The belt that bends the robot's wrist runs on the outside of the forearm's far prong, and it needs a guard.

Zero is the wrist axis at the prong's flat face. That face has round ends, 68 mm in radius at the wrist and 56 mm about a point 240 mm toward the elbow. Pulleys sit at 0 and at 232 mm; with their shafts they stand 6 mm out of the face. The larger pulley is 51 mm over its flanges, and the space between the belt's two runs is free.

M4 threads, 8 mm deep, lie at (-56.5, 0), (36, ±55.5), (158, ±52) and (289.5, 0), along and across.

The gripper's 33 mm conduit is held on the outside by two clips with one M4 screw each. One clip may share the thread at 289.5 mm. The other must sit close to the wrist axis, so that the wrist's bending hardly pulls on the conduit. Make it for 300 robots a year.

Since the pulleys stand 6 mm proud, a flat sheet won't do. A pressed dish would need a tool that 300 a year won't pay for. So the cover is 10 mm plate of 6061, cut to outline and milled hollow.

The hollow is 7 mm deep, which leaves 1 mm over the pulleys and a 3 mm floor. Its outline has radii of 50 and 44 mm, inside outer radii of 64.5 and 55.5 mm. The rim is therefore at least 11 mm wide and holds the six screws through its full thickness.

The conduit's first clip shares the end screw. The second has a hole of its own, 34 mm from the wrist axis. There a lock nut fits inside the hollow, between the belt's two runs and about 4 mm clear of the pulley's flange. The clip then needs no thread in the thin floor, and stays close enough to the axis for the conduit to bend rather than pull.

The part in FreeCAD (millimetres):

```python
"""Belt cover."""

import math

import FreeCAD as App
import Part
from FreeCAD import Vector

Z = Vector(0, 0, 1)
CLEARANCE = {3: 3.4, 4: 4.5, 5: 5.5, 6: 6.6, 8: 9, 10: 11, 12: 13.5, 16: 17.5}


def outline(circles):
    """A line drawn taut round two circles (u, v, r) side by side along X, as a face."""
    (u1, v1, r1), (u2, v2, r2) = circles
    t = math.acos((r1 - r2) / (u2 - u1))
    c, s = math.cos(t), math.sin(t)
    a = Vector(u1 + r1 * c, v1 + r1 * s, 0)
    b = Vector(u1 + r1 * c, v1 - r1 * s, 0)
    d = Vector(u2 + r2 * c, v2 - r2 * s, 0)
    e = Vector(u2 + r2 * c, v2 + r2 * s, 0)
    return Part.Face(Part.Wire([
        Part.Arc(a, Vector(u1 - r1, v1, 0), b).toShape(),
        Part.LineSegment(b, d).toShape(),
        Part.Arc(d, Vector(u2 + r2, v2, 0), e).toShape(),
        Part.LineSegment(e, a).toShape(),
    ]))


FORK_R, FORK_END, FORK_END_R = 69, 240, 57
FORK = [(0, 0, FORK_R), (FORK_END, 0, FORK_END_R)]
BELT_COVER_T, BELT_COVER_FLOOR = 10, 3  # the cover is a dish over the wrist's belt
COVER_INSETS = (4.5, 1.5)
COVER_SCREWS = [(-56.5, 0), (36, -55.5), (158, -52), (FORK_END + 49.5, 0), (158, 52), (36, 55.5)]
WRIST_CLIP = (34, 0)
SIDE_COVER_OUTLINE = [(y, z, r - less) for (y, z, r), less in zip(FORK, COVER_INSETS)]

blank = outline(SIDE_COVER_OUTLINE).extrude(Z * BELT_COVER_T)
belt_room = outline([(0, 0, 50), (FORK_END, 0, 44)]).extrude(Z * (BELT_COVER_T - BELT_COVER_FLOOR))
screws = [Part.makeCylinder(CLEARANCE[4] / 2, BELT_COVER_T + 2, Vector(u, v, -1)) for u, v in (*COVER_SCREWS, WRIST_CLIP)]

result = blank.cut(belt_room).cut(screws).removeSplitter()
Part.show(result)
```
